- What it does: carries the movement of an air piston out of its pressure space to a side pin, which trips the position switches.
- Datum: the piston's underside, on the rod's axis, 28 mm off the piston's centre. Distances run downward.
- Piston: 8 mm of metal above the datum, then a recess 13 mm across and 7 mm deep. Nothing may stand out of the recess.
- Base: a bush of 6 mm bore with a rubber seal of 6 mm bore under it. The seal's lower end is 9.5 mm from the datum when shut and 58.7 mm when open.
- Below the seal: a 6.5 mm hole, with its floor 70 mm from the datum when shut.
- Side pin: 4 mm across, 63.3 mm from the datum. It must point at a slot in the barrel, and goes in through it.
- Air at 7 bar, up to 80 °C, 40,000 cycles.
- 400 a year.

With the piston up, the seal comes close to the side pin, yet it must always run on a smooth shank. The full diameter therefore reaches 59.8 mm down, 1.1 mm past the seal's lowest place. Below that the rod thins to a 5 mm tail with a tapped M3 cross hole for the pin. When the rod is first pushed in, the tail and the edges of its hole pass the 6 mm seal without touching it.

It is turned from 304, and the shank is ground to 5.92 mm to slide in the bush. The tail ends at 67.3 mm, 2.7 mm above the hole's floor.

The upper end is an M4 thread 13.5 mm high. It passes the piston's 8 mm and takes a lock nut inside the recess. A screwdriver slot in its end lies in line with the cross hole, so the fitter can see where the hole points before locking the nut. Air pulls with only 0.7 × 27.5 = 19 N on the 3 mm thread relief.

CAD program (CadQuery, mm):

```python
"""Indicator rod. M4 through the piston, with thread sealant: it is turned until its cross hole faces the slot, then locked by a nut.
It keeps the piston from turning, and its thin tail passes the seal without touching"""

from math import acos, atan2, cos, degrees, dist, radians, sin, sqrt
import cadquery as cq

BODY_TOP = 535
GASKET_T = 1.21
BONNET_T = 17
BONNET_Z, DRIVE_X = BODY_TOP + GASKET_T, 40
NECK_H = 26
NECK_Z = BONNET_Z + BONNET_T
BUSH_PLAY = 0.08
PIVOT, LEVER_L, CRANK_L, CRANK_ANGLE, LONG_LINK, SHORT_LINK = (75, 521), 176, 39, 39, 110.2, 42
LEVER_OPEN, PAST_CENTRE = 179.5, 3
GATE_Z = 223
LUG_Z = 128
BASE_T = 14
CYL_H = 145.5
COVER_PAD = 6
PISTON_T = 15
BASE_Z = NECK_Z + NECK_H
CYL_Z = BASE_Z + BASE_T
COVER_Z = CYL_Z + CYL_H
ROD_D = 6
ROD_STUD = 13.5
ROD_TAIL = 4
ROD_TAIL_D = 5
DRIVER_D = 4
DRIVER_Z = 12


def polar(centre, radius, angle):
    return centre[0] + radius * cos(radians(angle)), centre[1] + radius * sin(radians(angle))


def heading(a, b):
    return degrees(atan2(b[1] - a[1], b[0] - a[0]))


def lever_angle(gate_z):
    """The lever's direction when the carriage's middle stands at that height."""
    lug = (0, gate_z + LUG_Z)
    span = dist(PIVOT, lug)
    return heading(PIVOT, lug) % 360 - degrees(acos((LEVER_L**2 + span**2 - LONG_LINK**2) / (2 * LEVER_L * span)))


def linkage(angle):
    """The pins (x, z) at the stem's eye, the crank, the lever's tip and the carriage's lug."""
    crank, tip = polar(PIVOT, CRANK_L, angle - CRANK_ANGLE), polar(PIVOT, LEVER_L, angle)
    eye = DRIVE_X, crank[1] + sqrt(SHORT_LINK**2 - (crank[0] - DRIVE_X) ** 2)
    return eye, crank, tip, (0, tip[1] - sqrt(LONG_LINK**2 - tip[0] ** 2))


DEAD_CENTRE = 180 + degrees(acos(PIVOT[0] / (LEVER_L + LONG_LINK)))
LEVER_NOW, LEVER_SHUT = lever_angle(GATE_Z), DEAD_CENTRE + PAST_CENTRE
EYE = linkage(LEVER_NOW)[0]
TO_OPEN, TO_SHUT = (linkage(a)[0][1] - EYE[1] for a in (LEVER_OPEN, LEVER_SHUT))
PISTON_Z = COVER_Z - COVER_PAD - PISTON_T - TO_OPEN
ROD_L = PISTON_Z + TO_SHUT - CYL_Z - DRIVER_Z


def turned(*points):
    """Revolves a half section of (radius, z) points about z."""
    return cq.Workplane("XZ").polyline(points).close().revolve(360, (0, 0, 0), (0, 1, 0))


r, tail, end, waist = (ROD_D - BUSH_PLAY) / 2, ROD_TAIL_D / 2, -ROD_L - ROD_TAIL, DRIVER_D / 2 + 0.3 - ROD_L
rod = turned((0, end), (tail - 0.4, end), (tail, end + 0.4), (tail, waist), (r, waist + 1.2), (r, -2), (1.5, -2), (1.5, -0.5), (2, -0.5),
             (2, ROD_STUD - 0.5), (1.5, ROD_STUD), (0, ROD_STUD))
# M3
rod = rod.cut(cq.Workplane("YZ", origin=(0, 0, -ROD_L)).circle(1.5).extrude(ROD_D, both=True))
# screwdriver slot, in line with the cross hole
rod = rod.cut(cq.Workplane("XY", origin=(0, 0, ROD_STUD - 1)).box(ROD_D, 1.2, 1, centered=(True, True, False)))

result = rod
```
